The vertical axis of our screwdriving head has a belt running inside a sheet cover that is open at the bottom. Fingers can get in there. Please close it.

Datum: the lower edge of the axis's back plate, at its front face; x across, y rearward, z up. The back plate is 90.7 mm wide and 8 mm thick, with two M3 threads in its lower edge at x = ±11, y = 4. The cover's inner faces are at x = ±45.5 and y = -50. A sliding tongue, 48 mm wide, passes down through the opening between y = -45 and -35 and travels about 100 mm. A block on that tongue rises to z = -4 at the top stop.

Allow for a finger pushing up with 50 N at the front edge. The machine stands indoors, and 200 are built a year.

The opening is flat, so the guard is a flat plate. At 2 mm thick, its underside stays 2 mm above the rising block's highest point.

It is laser-cut from DC01 and powder coated white. The plate is 90.1 mm wide and 57 mm deep, and stops 1 mm short of the cover's front. A notch 52 mm wide, open to the front, lets the tongue through with 2 mm at each side and 1.5 mm behind it. An open notch also lets the guard go on after the tongue is in place.

Two M3 screws hold it under the back plate. The 50 N push bends it over the plate's front edge, where only some 35 mm of width round the two screws resists: 50 x 49 mm on 35 x 2 mm gives 105 MPa. On one arm beside the notch, 50 x 15.5 mm on 19 x 2 mm gives 61 MPa. Mild steel bears both.

CAD program (FreeCAD, mm):

```python
"""Belt guard. Closes the head cover from below, round the Z slide's tongue. y = 0 is the back plate's front face, z = 0 the guard's underside, 2 mm below that plate's lower edge."""

import FreeCAD as App
import Part
from FreeCAD import Vector

CLEARANCE = {3: 3.4, 4: 4.5, 5: 5.5, 6: 6.6, 8: 9}
BLOCK_TOP = 13
Z_SEAT = 412
Z_PLATE, Z_PLATE_T = (90.7, 337, 662), 8
GUARD_T, GUARD_SCREWS = 2, (-11, 11)
RISER_H = 22
Z_TONGUE = 48
HEAD_Y = 360
HEAD_T = 2


def patch(x0, x1, y0, y1, radius):
    box = Part.makeBox(x1 - x0, y1 - y0, GUARD_T, Vector(x0, y0, 0))
    upright = [e for e in box.Edges if e.BoundBox.ZLength > GUARD_T / 2]
    return box.makeFillet(radius, upright)


def pierce(shape, d, points):
    holes = [Part.makeCylinder(d / 2, GUARD_T + 2, Vector(x, y, -1)) for x, y in points]
    return shape.cut(holes)


half, front = Z_PLATE[0] / 2 - 0.3, HEAD_Y + HEAD_T + 1 - Z_SEAT
part = patch(-half, half, front, Z_PLATE_T, 2)
part = part.cut(patch(-Z_TONGUE / 2 - 2, Z_TONGUE / 2 + 2, front - 5, 1.5 - BLOCK_TOP - RISER_H, 1))
part = pierce(part, CLEARANCE[3], [(x, Z_PLATE_T / 2) for x in GUARD_SCREWS])

result = part
Part.show(result)
```
